- Lifts a motor's power receptacle off the housing and encloses its wiring.
- Datum: the foot plane z = 0, under the receptacle's axis, x forward.
- Receptacle, facing up: flange 41.3 mm square, body 31.5 mm across, reaching 14 mm down with its solder cups. Four long M3 screws on a 31.8 mm square hold it and reach down into the housing.
- Below the foot: a flat housing face with a lead opening from x = -21 to 1, 24 mm wide, and an earth screw at x = 18. The earth wire needs a loop that reaches x = 29.5.
- Flat gaskets at top and bottom; drips must stay out.
- A sheet-metal shroud leaves a slot 50 mm wide, and the receptacle's seat may stand 40 mm high at most.
- 3,000 a year. Temperature up to 100 °C.

A thin hollow box with two sealing faces is cheapest as a die casting at this volume. It is A380 with 3 mm walls, drafted inside and parted at the foot; then both faces are milled flat.

The height is 28 mm. The solder cups end at least 14 mm above the foot, which leaves room for the leads to bend.

The foot is 59 x 45 mm. It runs from x = -26 to 33, so it covers the lead opening, the earth screw and the wire loop. The top needs only to carry the flange, so it shrinks to 43.5 x 42.6 mm and the front slopes back. The width leaves 2.5 mm each side in the shroud's slot.

The screws pass through 3.4 mm holes in solid columns. They press both gaskets through the columns, so the roof does not bend. A 32.5 mm opening clears the receptacle's body by 0.5 mm all round.

The pedestal's fastening gives it no sure path to earth. Rubber lies on both its faces, and the screws pass through it with play and bear on the receptacle. A chafed 400 V lead could make it live. So it has an earth point inside: a boss 9 mm wide that fills the corner between a column, the side wall and the front wall. It ends 9 mm above the foot and is tapped M4 from below, 6 mm deep, at x = 24, y = -14.5. Its end face and thread stay free of paint. An M4 x 6 screw with a toothed washer holds a ring terminal there. Its head ends 4.6 mm above the foot, clear of the wire loop, which reaches 3.2 mm.

Asked of the wiring's designer: a lead of 3.5 mm², 50 mm long, with ring terminals 8 mm wide, from this point to the earth screw. Its lower terminal is bent upright, inside the wire loop. The earth screw then holds two terminals, so it must be M4 x 8. The foot's gasket is laid first; then the pedestal stands on edge beside it while the lead is screwed down.

The model, in FreeCAD:

```python
"""Pedestal. z = 0 is its foot, under the middle of the receptacle; +x is the front."""

import math

import FreeCAD as App
import Part
from FreeCAD import Vector

STOCK = 0.5
ROOT_R = 1.2
POWER_PLUG = (41.3, 3, 31.8, 34.9, 17, 31.5, 7, 3.6)  # MIL-DTL-5015 size 22, thread 1 3/8-18
PEDESTAL_H = 28
PEDESTAL_WALL = 3
PEDESTAL_HOLE = 32.5
PEDESTAL_ROWS = [(0, -26, 33, 22.5), (9, -25.4, 32.7, 22.2), (28, -22, 21.5, 21.3)]  # height, rear, front, half width
PEDESTAL_R, COLUMN = 2, 3.6
BOND_AT, BOND_H, BOND_THREAD, BOND_DRILL = (24, -14.5), 9, 6, 7.5  # earth point, M4 from below; its end face and thread stay free of paint
CLEAR = {3: 3.4, 4: 4.5, 5: 5.5, 6: 6.6}


def square_of(pitch):
    return [(sx * pitch / 2, sy * pitch / 2) for sx, sy in ((1, 1), (-1, 1), (-1, -1), (1, -1))]


def rounded_rectangle(x, y, length, width, r, z):
    """Wire of a rectangle with round corners, centred on x, y at height z."""
    x0, x1 = x - length / 2, x + length / 2
    y0, y1 = y - width / 2, y + width / 2
    k = r * (1 - math.sqrt(0.5))
    return Part.Wire([
        Part.LineSegment(Vector(x1, y0 + r, z), Vector(x1, y1 - r, z)).toShape(),
        Part.Arc(Vector(x1, y1 - r, z), Vector(x1 - k, y1 - k, z), Vector(x1 - r, y1, z)).toShape(),
        Part.LineSegment(Vector(x1 - r, y1, z), Vector(x0 + r, y1, z)).toShape(),
        Part.Arc(Vector(x0 + r, y1, z), Vector(x0 + k, y1 - k, z), Vector(x0, y1 - r, z)).toShape(),
        Part.LineSegment(Vector(x0, y1 - r, z), Vector(x0, y0 + r, z)).toShape(),
        Part.Arc(Vector(x0, y0 + r, z), Vector(x0 + k, y0 + k, z), Vector(x0 + r, y0, z)).toShape(),
        Part.LineSegment(Vector(x0 + r, y0, z), Vector(x1 - r, y0, z)).toShape(),
        Part.Arc(Vector(x1 - r, y0, z), Vector(x1 - k, y0 + k, z), Vector(x1, y0 + r, z)).toShape(),
    ])


def tapered_column(x, y, length, width, bottom, top, taper=2):
    """Column that hangs from top and narrows towards bottom."""
    d = (top - bottom) * math.tan(math.radians(taper))
    return Part.makeLoft([
        rounded_rectangle(x, y, length - 2 * d, width - 2 * d, COLUMN - d, bottom),
        rounded_rectangle(x, y, length, width, COLUMN, top),
    ], True, True)


def pedestal_section(z, rear, front, half, inset=0):
    return rounded_rectangle((front + rear) / 2, 0, front - rear - 2 * inset, 2 * (half - inset), PEDESTAL_R, z)


def pedestal_row(z):
    a, b = PEDESTAL_ROWS[:2] if z < PEDESTAL_ROWS[1][0] else PEDESTAL_ROWS[1:]
    return [p + (q - p) * (z - a[0]) / (b[0] - a[0]) for p, q in zip(a, b)]


def pedestal_casting():
    """The pedestal as it leaves the die, which parts at its foot."""
    s, knee, roof, pitch = STOCK, PEDESTAL_ROWS[1][0], PEDESTAL_H - PEDESTAL_WALL, POWER_PLUG[2] / 2
    room = Part.makeLoft([pedestal_section(*pedestal_row(z), PEDESTAL_WALL + extra) for z, extra in ((-s, -0.2), (knee - 1, 0), (roof, 0.4))], True, True)
    room = room.makeFillet(ROOT_R, [e for e in room.Edges if e.CenterOfMass.z > roof - 0.01])
    for side in (1, -1):
        y = side * (pitch + 4)
        room = room.cut(tapered_column(pitch, y, 2 * COLUMN + 1, 2 * COLUMN + 9, -s, roof))
        room = room.cut(tapered_column(-pitch - 4, y, 2 * COLUMN + 9, 2 * COLUMN + 9, -s, roof))
    # The earth point's boss runs into the column, the side wall and the front wall
    room = room.cut(tapered_column(pitch - 0.5 + 20 / 2, BOND_AT[1] + 5 - 14 / 2, 20, 14, BOND_H, roof))
    room = room.removeSplitter()

    casting = Part.makeLoft([pedestal_section(*pedestal_row(z)) for z in (-s, knee, PEDESTAL_H + s)], True, True)
    casting = casting.cut(room)
    casting = casting.cut(Part.makeCone(PEDESTAL_HOLE / 2, PEDESTAL_HOLE / 2 + 0.3, PEDESTAL_WALL + s, Vector(0, 0, roof)))
    return casting.removeSplitter()


casting = pedestal_casting()
pedestal = casting.common(Part.makeBox(100, 100, PEDESTAL_H, Vector(-50, -50, 0)))
for x, y in square_of(POWER_PLUG[2]):
    pedestal = pedestal.cut(Part.makeCylinder(CLEAR[3] / 2, PEDESTAL_H + 2, Vector(x, y, -1)))
bond = Vector(*BOND_AT, BOND_H)
pedestal = pedestal.cut(Part.makeCylinder(4 / 2, BOND_THREAD, bond))
pedestal = pedestal.cut(Part.makeCylinder(3.3 / 2, BOND_DRILL, bond))

result = pedestal.removeSplitter()
Part.show(result)
```
